- Passes a holding brake's torque, up to 16 N m, from a sliding friction disc to a motor shaft.
- Datum: the shaft shoulder it stands against, stations positive rearward.
- Shaft: 24.98 mm, shoulder 29 mm; a retaining ring sits at 20.
- Key: 8 wide, 18 long with round ends, its top 15.5 from the axis.
- Disc: square hole, 32.1 across flats, corner radius 5.55, lying between 9 and 14.5. Its front edge has a lead-in of 0.8 mm at 45°. It arrives from the rear and may be 1 mm off centre. It slides about 0.1 mm each time the brake works.
- A plate that does not turn, with a 42 mm bore, surrounds the rear end from station 15.
- Dry, some brake dust, about 100 °C.
- 20,000 a year.

A short prism with a keyed bore is what powder pressing does well, so the hub is sintered steel, 20 mm long to fill the space between shoulder and ring.

The square is 32.0 mm across flats, which leaves 0.1 mm of play for sliding. Corners of 5.5 mm radius bring it to 40.7 mm over the diagonal, inside the 42 mm bore.

The keyway reaches 15.8 mm from the axis. Under a flat, which lies at 16 mm, only 0.2 mm of wall would remain. So the square is turned 45° and the keyway points into a corner, where about 2 mm is left. At 16 N m the key's 10 mm of straight flank sees roughly 40 MPa.

The rear 2 mm tapers in by 1.2 mm a side, formed by the lower punch. Of this, 0.15 mm is a flat step at the root, which spares the punch a feather edge. The taper catches a disc 1 mm off centre, and the disc's own lead-in carries it over the step. The weak place is the tip of this taper beside the keyway, where the wall thins to 0.9 mm; the disc does not load it.

CAD program (CadQuery, mm):

```python
"""Brake hub. Its lead-in, at z = 0, finds the friction disc. z = 0 is station 20, the rear end, and z runs forward to the shoulder."""

import cadquery as cq

KEYWAY_DEPTH = 4
HUB_AF = 32
HUB_CORNER_R = 5.5
HUB_LEAD_IN = 1.2
HUB_L = 20
HUB_SEAT_D = 25
HUB_KEY = (8, 7, 18)


def hub_square(play):
    return (
        cq.Sketch()
        .rect(HUB_AF + play, HUB_AF + play, angle=45)
        .vertices()
        .fillet(HUB_CORNER_R + play / 2)
    )


HUB_CONE_L = 2

square, tip = hub_square(0), hub_square(-2 * HUB_LEAD_IN)
lead_in = (
    cq.Workplane("XY")
    .placeSketch(tip, hub_square(-0.3).moved(cq.Location(cq.Vector(0, 0, HUB_CONE_L))))
    .loft(ruled=True)
)
body = (
    cq.Workplane("XY", origin=(0, 0, HUB_CONE_L))
    .placeSketch(square)
    .extrude(HUB_L - HUB_CONE_L)
)

seat = cq.Workplane("XY").circle(HUB_SEAT_D / 2 + 0.02).extrude(HUB_L)
keyway = (
    cq.Workplane("XY")
    .box(
        HUB_SEAT_D / 2 - KEYWAY_DEPTH + HUB_KEY[1] + 0.3,
        HUB_KEY[0] + 0.04,
        HUB_L,
        centered=(False, True, False),
    )
    .edges("|Z")
    .fillet(0.25)
)

hub = lead_in.union(body).cut(seat.union(keyway))

result = hub
```
